Please design the member that keeps the foot of a standpipe at its distance from a building column. A water cannon on top of the pipe tries to tip it.

- Pipe: upright, 114.3 mm outside. Its axis is the datum.
- Column: a flat face 400 mm behind the axis.
- Rail on the column: a level top, 50 mm deep from the face. The member stands on it and is welded there, and to the pipe.
- Coupling round the pipe: its top is 2 mm below the level of the rail's top, and it reaches up to 98 mm from the axis.
- Direction: seen from above, 12 degrees to the left of square to the face.
- Load: 2 kN along the member, push or pull, and 0.5 kN sideways at the pipe.

It mustn't reach behind the column's face. The shed is damp and gets hosed down. 300 a year.

Push and pull are small; the sideways load decides. Over some 350 mm it makes 0.5 × 350 = 175 N m, and an angle of 50 x 50 x 5 with a modulus of 3,150 mm³ sees 56 MPa. S235 angle is cheap, welds well and needs only two saw cuts.

The heel's plane passes through the pipe's axis. So the upright leg meets the pipe almost square: across its 5 mm the round falls away by only 0.2 mm, and a plain square cut at 57.15 mm is enough for the weld. The level leg stands off towards its tip and isn't relied on at this end. The upright leg is welded down both sides, but not underneath, where a bead would foul the coupling. The level leg passes 2 mm above the coupling, so the coupling's half on that side goes on straight from the side; it can't be slid down the pipe.

The other end is mitred 12 degrees, which lays it flush with the column's face. The level leg lies on the rail, to the right of the upright one as seen from the pipe, and is welded to it along both edges with 4 mm fillets.

With the level leg on top, and only the upright one's edge welded to the rail, that joint would be too weak for the sideways load. The 175 N m would pass from the level leg down to the rail as a twist of the upright leg, 51 mm long and 5 thick there: 175,000 / (51 × 5² / 3) = 410 MPa, and S235 yields at some 135 in shear. The level leg's two welds lie 50 mm apart, so the same load puts 3.5 kN on each, or 25 MPa.
 The strut is galvanised and painted with the whole bracket.

The part in build123d (millimetres):

```python
"""Strut, drawn as it stands: the level leg is underneath, and z = 0 is its lower face, on the rail. The pipe's axis is at x = 0, and the column on -x."""

from math import asin, cos, degrees, radians, sin, sqrt, tan
from build123d import *

FLANGE_Z = 720  # the cannon's inlet face; heights below are measured from it
FEED_OD = 114.3
FEED_H = -610
FEED_SKEW = -8
END_GAP = 2
ELBOW_END = 95
ELBOW_FLANGE = 109
ADAPTER_L = 60
VALVE_L = 52
VALVE_X = -ELBOW_FLANGE - VALVE_L / 2
JOINT_X = VALVE_X - VALVE_L / 2 - ADAPTER_L - END_GAP / 2
CORNER_X = JOINT_X - END_GAP / 2 - ELBOW_END
LEG, WEB, COLUMN_Y = 50, 5, 400
TOP_RAIL_H, TOP_RAIL_XS = -110, (-395, 515)
LOW_RAIL_H, LOW_RAIL_XS = -455, (-140, 490)
REST_XS = (-440, 25)
ARM_ANGLES, ARM_NOSES, BRACE_START, STRUT_ANGLE = (-35, 42), (50, 20), 215, -12
ARM_LS = [(COLUMN_Y - WEB + FEED_OD / 2 * sin(radians(abs(a)))) / cos(radians(a)) for a in ARM_ANGLES]
BRACE_RUN, BRACE_DROP = ARM_LS[1] - BRACE_START, TOP_RAIL_H - 2 * WEB - LOW_RAIL_H
BRACE_L = sqrt(BRACE_RUN ** 2 + BRACE_DROP ** 2)
BRACE_SLOPE = degrees(asin(BRACE_DROP / BRACE_L))
STRUT_END = COLUMN_Y / cos(radians(STRUT_ANGLE))
RAIL_HOLE_Y = COLUMN_Y - 29
U_BOLT_W = FEED_OD + 8
JUNCTION_X, JUNCTION_SCREWS = -130, 80
RIGHT_FOOT_X = 497
FOOT_X = -470
FOOT_BOLTS = 50
FOOT_BOLT_Z = 28
CLEAR = {3: 3.4, 4: 4.5, 5: 5.5, 6: 6.6, 8: 9, 10: 11}
DOWN = (Align.CENTER, Align.CENTER, Align.MAX)


def facing(point, way, across=None):
    """A place at a point, with its z along the way given."""
    return Location(Plane(point, x_dir=across, z_dir=way))


def outline(points, plane=Plane.XY):
    """A closed sketch through (x, y) corners; a third number chamfers the corner, or rounds it if negative."""
    with BuildSketch(plane) as sketch:
        with BuildLine():
            Polyline(*[p[:2] for p in points], close=True)
        make_face()
        for x, y, size in (p for p in points if len(p) > 2):
            corner = sketch.vertices().sort_by_distance((x, y, 0))[0]
            chamfer(corner, size) if size > 0 else fillet(corner, -size)
    return sketch.sketch


def drilled(d, depth, places):
    """Blind holes, each going down from its place."""
    with Locations(*places):
        Cylinder(d / 2, depth, align=DOWN, mode=Mode.SUBTRACT)


CANNON = Pos(0, 0, FLANGE_Z)
RUN = CANNON * Pos(0, 0, FEED_H) * Rot(Z=FEED_SKEW)
FEED = RUN * facing((CORNER_X, ELBOW_END + END_GAP, 0), (0, 1, 0), (1, 0, 0))
U_BOLT_RUN = (RAIL_HOLE_Y - FEED.position.Y) / cos(radians(FEED_SKEW))
U_BOLT = RUN * Pos(CORNER_X, ELBOW_END + END_GAP + U_BOLT_RUN, 0)
U_BOLT_LEGS = [(U_BOLT * Pos(side * U_BOLT_W / 2, 0, 0)).position for side in (-1, 1)]


def angle_bar(x0, x1, mitre=(0, 0), bevel=0, holes=(), side_holes=()):
    """Angle along x with its heel on the axis: the flat leg on +y, the upright one on +z."""
    with BuildPart() as part:
        extrude(outline([(0, 0), (LEG, 0), (LEG, WEB), (WEB, WEB), (WEB, LEG), (0, LEG)], Plane.YZ.offset(x0 - 2 * LEG)), x1 - x0 + 4 * LEG, dir=(1, 0, 0))
        for x, turn, keep in ((x0, mitre[0], Keep.TOP), (x1, mitre[1], Keep.BOTTOM)):
            split(bisect_by=Plane((x, 0, 0), z_dir=(1, -tan(radians(turn)), -tan(radians(bevel)))), keep=keep)
        for x, y, d in holes:
            with Locations((x, y, 0)):
                Hole(d / 2)
        for x, z, d in side_holes:
            drilled(d, WEB, [facing((x, WEB, z), (0, 1, 0))])
    return part.part


TOP_RAIL_HOLES = [(RIGHT_FOOT_X, COLUMN_Y - RAIL_HOLE_Y, CLEAR[10])] + [(JUNCTION_X + s * JUNCTION_SCREWS / 2, COLUMN_Y - RAIL_HOLE_Y, CLEAR[5]) for s in (-1, 1)]
BARS = {
    "Top rail": dict(x0=TOP_RAIL_XS[0], x1=TOP_RAIL_XS[1], holes=TOP_RAIL_HOLES),
    "Lower rail": dict(x0=LOW_RAIL_XS[0], x1=LOW_RAIL_XS[1]),
    "Pipe rest": dict(x0=REST_XS[0], x1=REST_XS[1], holes=[(p.X, COLUMN_Y - p.Y, CLEAR[8]) for p in U_BOLT_LEGS]),
    "Left arm": dict(x0=2 * WEB - ARM_LS[0], x1=ARM_NOSES[0], side_holes=[(FOOT_X + s * FOOT_BOLTS / 2, FOOT_BOLT_Z, CLEAR[8]) for s in (-1, 1)]),
    "Right arm": dict(x0=-ARM_NOSES[1], x1=ARM_LS[1], mitre=(0, ARM_ANGLES[1])),
    "Brace": dict(x0=0, x1=BRACE_L, bevel=BRACE_SLOPE - 90),
    "Strut": dict(x0=-STRUT_END, x1=-FEED_OD / 2, mitre=(-STRUT_ANGLE, 0)),
}

result = angle_bar(**BARS['Strut'])
```
